Between the two wings of a small unmanned aircraft, the fuselage's back must open so that both wings can lift out together with the link that joins them. This part closes that opening. Positions are x forward from the tail and z up from the ground, in mm.

- The fuselage sides end at z 164, and the back's crown is at z 184. The outside must continue the fuselage's curve, about 95 wide at z 164.
- At z 164 the wings' centre blocks bound it at x 443.3 and 600.7. Their end faces lean 2° away from it going up.
- Each block offers a ledge 20 wide and 12 long, top at z 164, with a 6 × 2 magnet flush in it at x 450 and x 594, on the centre line.
- Suction in cruise lifts it with about 2 N.
- It comes off by hand, without tools, and must not slide sideways.
- Light weight matters. 1,000 a year.

The hatch carries almost nothing, so I mould it in foam as a hollow shell with a 3.7 mm wall, open below. The mould's upper half forms the outer skin. Its lower half forms the hollow, the lips and the two ends, whose outward lean would catch by 0.7 mm in the upper half.

It is 156 mm long at its foot, which leaves 0.7 mm to each wing block. Its ends lean outward by 2°, like the blocks, so it frees itself as soon as it rises.

The last 12 mm at each end stay solid. They rest on the ledges, and each has a pocket of 6.1 × 2 mm for a magnet that meets the one below. The two pairs share the 2 N of suction.

Magnets resist lifting better than sliding. Two small lips at each end therefore reach 3.5 mm down and straddle the 20 mm ledge with 0.4 mm to spare on each side.

A 22 mm finger hole near the rear end gives the hand a hold from inside, so no handle stands in the airflow.

CAD program (CadQuery, mm):

```python
"""Service hatch. The canopy is another cover that shares these functions; its lines do not shape the hatch."""

import cadquery as cq
from math import copysign, cos, hypot, pi, radians, sin, tan

SIDES = (-1, 1)
SKIN_DRAFT = 1.5
FUSELAGE = [
    (58, 152, 172, 3), (74, 148, 173, 5), (100, 141, 175, 10), (150, 130, 178, 19), (200, 119, 180, 28),
    (255, 108, 182, 36), (310, 100, 184, 43), (400, 86, 184, 51), (480, 78, 184, 54), (560, 74, 184, 55),
    (660, 71, 184, 55), (760, 71, 184, 54), (810, 72, 180, 51), (857, 74, 168, 46), (911, 79, 147, 35),
    (965, 89, 125, 19), (988, 97, 115, 10), (997, 102, 110, 4),
]
FULLNESS = 2.6  # of the sections: 2 is an ellipse
FOAM_WALL = 3.7
CABIN = (150, 965)  # the hollow length
GAP = 0.4  # round hatches and wing blocks
HATCH_Z, HATCH_X = 164, (444, 600)  # service hatch from wing to wing, so that both lift out with their link
LEDGE_L = 12
LEDGE_W = 20
LIP_T, LIP_H, FINGER_D, FINGER_X = 4, 3.5, 22, 470  # the hatch's lips straddle its ledges, and it has a finger hole
MAGNET_D, MAGNET_T = 6, 2
MAGNETS = [(HATCH_X[0] + LEDGE_L / 2, 0), (HATCH_X[1] - LEDGE_L / 2, 0)]
GLUE = 0.05


def lean(depth, angle):
    """What a drafted wall loses over a depth."""
    return depth * tan(radians(angle))


def section(x, low, high, half, slope):
    """A superellipse across X, from low to high and half to each side of 0; its flanks lean by slope, the draft."""
    centre, radius, edges = (low + high) / 2, (high - low) / 2, []
    for wide in (-half, half):
        lost = min(slope * abs(wide), 0.6 * radius)
        fine = []
        for k in range(401):
            t = k * pi / 400
            r = abs(sin(t)) ** (2 / FULLNESS) if 0 < k < 400 else 0
            rise = (radius - lost * r) * copysign(abs(cos(t)) ** (2 / FULLNESS), cos(t))
            fine.append(cq.Vector(x, wide * r, centre + rise))
        run = [0]
        for a, b in zip(fine, fine[1:]):
            run.append(run[-1] + (b - a).Length)
        points = [fine[0]]
        for k in range(1, 12):
            s = run[-1] * k / 12
            i = max(j for j, length in enumerate(run) if length <= s)
            points.append(fine[i] + (fine[i + 1] - fine[i]) * ((s - run[i]) / (run[i + 1] - run[i])))
        points.append(fine[-1])
        ways = [cq.Vector(0, way * wide, -lost).normalized() * (run[-1] / 12) for way in (1, -1)]
        edges.append(cq.Edge.makeSpline(points, tangents=ways, parameters=list(range(13)), scale=False))
    return cq.Wire.assembleEdges(edges)


def even(rows, count):
    """Rows at even steps, on curves that pass through the given ones and never overshoot them."""
    steps = [hypot(b[0] - a[0], max(abs(v - u) for u, v in zip(a[1:], b[1:]))) for a, b in zip(rows, rows[1:])]
    rates = [[(v - u) / h for u, v in zip(a, b)] for a, b, h in zip(rows, rows[1:], steps)]
    slopes = [rates[0], *([2 * p * q / (p + q) if p * q > 0 else 0 for p, q in zip(a, b)] for a, b in zip(rates, rates[1:])), rates[-1]]
    out = []
    for i in range(count):
        s, k = i * sum(steps) / (count - 1), 0
        while k < len(steps) - 1 and s > steps[k]:
            s, k = s - steps[k], k + 1
        t, h = s / steps[k], steps[k]
        out.append([(1 + 2 * t) * (1 - t) ** 2 * a + t * (1 - t) ** 2 * h * p + t * t * (3 - 2 * t) * b + t * t * (t - 1) * h * q
                    for a, b, p, q in zip(rows[k], rows[k + 1], slopes[k], slopes[k + 1])])
    return out


def body(rows, count, wall=0):
    """A smooth solid through rows, or with wall the room inside it, which runs 1 past its ends."""
    rows = even(rows, count)
    near = [(rows[max(k - 1, 0)], rows[min(k + 1, count - 1)]) for k in range(count)]
    steep = [[hypot(1, (b[i] - a[i]) / (b[0] - a[0])) for i in (1, 2, 3)] for a, b in near]
    if wall:
        rows = [[x, low + wall * s[0], high - wall * s[1], half - wall * s[2]] for (x, low, high, half), s in zip(rows, steep)]
        rows[0][0] -= 1
        rows[-1][0] += 1
    wires = [section(*row, lean(max(s[:2]), SKIN_DRAFT)) for row, s in zip(rows, steep)]
    return cq.Workplane(obj=cq.Solid.makeLoft(wires))


def back_cut(span, level):
    """The part of the fuselage's back that a hatch takes; its ends lean outwards."""
    reach = 40
    (start, end), slope = span, lean(reach, 2)
    outline = [(start, level), (end, level), (end + slope, level + reach), (start - slope, level + reach)]
    return cq.Workplane("XZ").polyline(outline).close().extrude(80, both=True)


fuselage_skin = body(FUSELAGE, 40)
fuselage_room = body([row for row in FUSELAGE if CABIN[0] <= row[0] <= CABIN[1]], 32, FOAM_WALL)

piece = fuselage_skin.intersect(back_cut(HATCH_X, HATCH_Z))

lip_l, lip_lost = LEDGE_L - 4, 2 * lean(LIP_H, 5)
for x, _ in MAGNETS:
    for side in SIDES:
        lip = (
            cq.Workplane("XY", origin=(x, side * (LEDGE_W / 2 + GAP + LIP_T / 2), HATCH_Z))
            .rect(lip_l, LIP_T)
            .workplane(offset=-LIP_H)
            .rect(lip_l - lip_lost, LIP_T - lip_lost)
            .loft()
        )
        piece = piece.union(lip)

# solid ends
hollow = fuselage_room.intersect(
    cq.Workplane("XY", origin=((HATCH_X[0] + HATCH_X[1]) / 2, 0, HATCH_Z - 5))
    .box(HATCH_X[1] - HATCH_X[0] - 2 * LEDGE_L, 120, 45, centered=(True, True, False))
)
finger_hole = cq.Solid.makeCone(FINGER_D / 2 + lean(22, 2), FINGER_D / 2, 22, cq.Vector(FINGER_X, 0, HATCH_Z))
magnet_pockets = (
    cq.Workplane("XY", origin=(0, 0, HATCH_Z - 1))
    .pushPoints(MAGNETS)
    .circle(MAGNET_D / 2 + GLUE)
    .extrude(MAGNET_T + 1)
)

result = piece.cut(hollow).cut(cq.Workplane(obj=finger_hole)).cut(magnet_pockets)
```
